This flange closes a CF63 port on an ultra-high-vacuum chamber and carries four high-voltage terminals. The datum is the centre of the sealing face.

- Face to ISO 3669: 114 across, 17.5 thick; recess wall 82.5; knife tip on 77.2 and 0.65 deep. It seals on a copper gasket, 82.35 × 63.7 × 2.
- Eight M8 bolts on a 92.2 circle, with heads on a flat back.
- Four terminals on a 35 circle, entering from the back. Each has an 18.45 body and a 21 collar that bears on the back. The body's thin lip ends 1.2 below the sealing face, where it is laser welded.
- Each terminal presses inward with 77 N.
- With the bolts tight, helium must reach the gasket's rim.
- Baked at 450 °C.
- 200 a year.

The seal decides how this is made. I use stainless 304, turned from a slug, with recess and knife edge cut in one chucking so that they run true to each other. The tip lies 0.65 below the face, so the flange can rest on a table without harming it. The flank falls outward at 20° to the recess wall, where a 0.3 radius rounds the root.

The recess floor is 1.2 deep, so the terminals' lips end flush with it. The ports are reamed to 18.5, which leaves 0.05 on the diameter for the weld. Their back edges are chamfered to lead the terminals in; the vacuum edges stay sharp, because the weld needs a close corner.

Eight 8.4 holes take the bolts. Two slots, 1 wide and 0.8 deep, run from the rim to the recess for helium. Each passes midway between two bolt holes.

The part in CadQuery (millimetres):

```python
"""Flange. Origin: the middle of the sealing face."""

from math import radians, tan
import cadquery as cq

FLANGE_D = 114
FLANGE_T = 17.5
RIM_CHAMFER = 0.3
RIM_GROOVE_W = 1
RIM_GROOVE_DEPTH = 0.4
RECESS_D = 82.5  # centres the copper gasket
RECESS_CHAMFER = 0.2
RECESS_ROOT_R = 0.3  # where the flank meets the wall
FLOOR_DEPTH = 1.2
KNIFE_D = 77.2
KNIFE_DEPTH = 0.65
KNIFE_FLANK = 20  # degrees from the face, falling outward
KNIFE_BACK = 30  # degrees from the axis, falling inward
BOLTS = 8
BOLT_HOLE_D = 8.4  # M8
BOLT_CIRCLE_D = 92.2
LEAK_SLOT_W = 1
LEAK_SLOT_DEPTH = 0.8
TERMINALS = 4
TERMINAL_CIRCLE_D = 35
PORT_D = 18.5
HOLE_CHAMFER = 0.2
KNIFE_FOOT_D = KNIFE_D - 2 * (FLOOR_DEPTH - KNIFE_DEPTH) * tan(radians(KNIFE_BACK))
RECESS_DEPTH = KNIFE_DEPTH + (RECESS_D - KNIFE_D) / 2 * tan(radians(KNIFE_FLANK))
BOLT_START = 180 / BOLTS


def rims(part, d):
    """The circular edges of one diameter, from the air side to the vacuum side."""
    circles = part.edges("%CIRCLE")
    return circles.filter(lambda edge: abs(2 * edge.radius() - d) < 1e-4).sort(lambda edge: edge.Center().z)


flange = cq.Workplane("XY").circle(FLANGE_D / 2).extrude(-FLANGE_T)
flange = rims(flange, FLANGE_D).chamfer(RIM_CHAMFER)

# Gasket recess with the knife edge
recess = (
    cq.Workplane("XZ")
    .polyline([(0, 0), (0, -FLOOR_DEPTH), (KNIFE_FOOT_D / 2, -FLOOR_DEPTH), (KNIFE_D / 2, -KNIFE_DEPTH),
               (RECESS_D / 2, -RECESS_DEPTH), (RECESS_D / 2, 0)])
    .close()
    .revolve(360, (0, 0, 0), (0, 1, 0))
)
# Groove round the rim
groove = (
    cq.Workplane("XZ")
    .center(FLANGE_D / 2, -FLANGE_T / 2)
    .rect(2 * RIM_GROOVE_DEPTH, RIM_GROOVE_W)
    .revolve(360, (-FLANGE_D / 2, 0, 0), (-FLANGE_D / 2, 1, 0))
)
flange = flange.cut(recess).cut(groove)
flange = rims(flange, RECESS_D)[-1].chamfer(RECESS_CHAMFER)
flange = rims(flange, RECESS_D)[0].fillet(RECESS_ROOT_R)

bolt_holes = (
    cq.Workplane("XY")
    .polarArray(BOLT_CIRCLE_D / 2, BOLT_START, 360, BOLTS)
    .circle(BOLT_HOLE_D / 2)
    .extrude(-FLANGE_T)
)
ports = (
    cq.Workplane("XY")
    .polarArray(TERMINAL_CIRCLE_D / 2, 0, 360, TERMINALS)
    .circle(PORT_D / 2)
    .extrude(-FLANGE_T)
)
flange = flange.cut(bolt_holes).cut(ports)
flange = rims(flange, BOLT_HOLE_D).chamfer(HOLE_CHAMFER)
flange = rims(flange, PORT_D)[:TERMINALS].chamfer(HOLE_CHAMFER)

# Two leak-check slots, from the rim to the recess
slots = (
    cq.Workplane("XY")
    .rect(LEAK_SLOT_W, 2 * FLANGE_D)
    .extrude(-LEAK_SLOT_DEPTH)
    .cut(cq.Workplane("XY").circle(RECESS_D / 2 - LEAK_SLOT_W).extrude(-LEAK_SLOT_DEPTH))
)
result = flange.cut(slots)
```
